Room is tight around this wheel, the third in a servo's gear train. Zero is the shoulder of the hardened pinion it sits on, and up is positive.

Above the shoulder the pinion has a stub with ten teeth of module 0.5, shift +0.45, turned down to 5.5 mm across and 1.9 mm long. Below it, the pinion's full teeth are 6.45 mm across. A bush face lies at 2.2 mm. The output gear's top is at -1.4 mm, and its 6.5 mm shaft stands 10.75 mm from our axis.

The driver is a hardened pinion of 12 teeth, module 0.3, 20 degrees, shift +0.45, from -1.5 to 1.9 mm, on 9.0 mm centres at 4:1. Tooth force is 48 N at stall for 2 s, reversing, and under a third of that in steady use. Greased. 50,000 a year.

Forty-eight teeth with a shift of -0.45 suit the driver and the 9.0 mm centres. The tips are 14.73 mm across and clear the output shaft by 0.13 mm.

A face of 2.6 mm brings the tooth root to 48 / (2.6 x 0.3 x 0.3) = 205 MPa. The flanks see about 1,200 MPa at stall and about 650 in steady use. Brass would dent, so I take 42CrMo4 as sold quenched and tempered, not annealed: strong enough without a further hardening step that could distort a thin wheel. The stall figure leaves little margin and has to be tested.

There isn't room for the full face above the shoulder. A dish 11.5 mm across and 1 mm deep in the underside lets the pinion's full teeth rise into the wheel, so it runs from -1.0 to 1.6 mm.

The blank is turned, the toothed socket broached 0.02 mm tight on the stub, and the teeth hobbed. A cone at the socket's mouth leads the stub in.

The model, in CadQuery:

```python
"""Wheel 3. Its origin is on the axis, in the wheel's underside, 1 mm below the pinion's shoulder."""

from math import acos, cos, degrees, pi, radians, sin, tan
import cadquery as cq

PRESSURE_ANGLE = 20
BACKLASH = 0.015
# gears: module, teeth, shift
WHEEL_3 = (0.3, 48, -0.45)
PINION_3 = (0.5, 10, 0.45)
GRIP = 0.02
STUB_D = 5.5  # the stub: turned-down teeth that are pressed into the wheel
MOUTH_OVER = 0.2  # a socket's lead-in opens so much wider than its stub
FACE_3 = 2.6
DISH_D, DISH_DEPTH = 11.5, 1  # in the underside of wheel 3


def tip_d(gear):
    module, teeth, shift = gear
    return module * (teeth + 2 + 2 * shift)


def root_d(gear):
    module, teeth, shift = gear
    return module * (teeth - 2.5 + 2 * shift)


def tooth_points(gear, tip=None, grow=0.0):
    """Root, foot, middle and tip of one involute flank, as (radius, half angle). grow: added all round."""
    module, teeth, shift = gear
    alpha, pitch_r = radians(PRESSURE_ANGLE), module * teeth / 2
    base_r, root_r, tip_r = pitch_r * cos(alpha), root_d(gear) / 2 + grow, (tip or tip_d(gear)) / 2 + grow
    thickness = module * (pi / 2 + 2 * shift * tan(alpha)) - BACKLASH + 2 * grow

    def half(r):
        a = acos(min(base_r / r, 1))
        return degrees(thickness / (2 * pitch_r) + tan(alpha) - alpha - tan(a) + a)

    foot_r = max(base_r, root_r)
    return [(r, half(r)) for r in (root_r, foot_r, (foot_r + tip_r) / 2, tip_r)]


def toothed(gear, tip=None, grow=0.0):
    """A spur gear's outline, with a tooth on +x."""
    root, foot, middle, top = tooth_points(gear, tip, grow)
    teeth = gear[1]
    step = 360 / teeth

    def at(point, side, turn):
        angle = radians(turn + side * point[1])
        return (point[0] * cos(angle), point[0] * sin(angle))

    outline = cq.Workplane("XY").moveTo(*at(root, -1, 0))
    for k in range(teeth):
        turn = k * step
        if foot != root:
            outline = outline.lineTo(*at(foot, -1, turn))
        outline = (
            outline.threePointArc(at(middle, -1, turn), at(top, -1, turn))
            .threePointArc(at(top, 0, turn), at(top, 1, turn))
            .threePointArc(at(middle, 1, turn), at(foot, 1, turn))
        )
        if foot != root:
            outline = outline.lineTo(*at(root, 1, turn))
        outline = outline.threePointArc(at(root, 0, turn + step / 2), at(root, -1, turn + step))
    return outline.close()


def socket():
    """The hole in a wheel that grips a pinion's stub."""
    return toothed(PINION_3, STUB_D, -GRIP / 2)


def socket_mouth():
    """The lead-in of a toothed socket, from beyond its stub's tips down to the roots."""
    mouth_d = STUB_D + MOUTH_OVER
    size = (mouth_d - root_d(PINION_3)) / 2 + 0.1
    return cq.Workplane(obj=cq.Solid.makeCone(mouth_d / 2, mouth_d / 2 - size, size))


wheel = (
    toothed(WHEEL_3)
    .extrude(FACE_3)
    .cut(cq.Workplane("XY").circle(DISH_D / 2).extrude(DISH_DEPTH))
    .cut(socket().extrude(FACE_3))
    .cut(socket_mouth().translate((0, 0, DISH_DEPTH)))
)

result = wheel
```
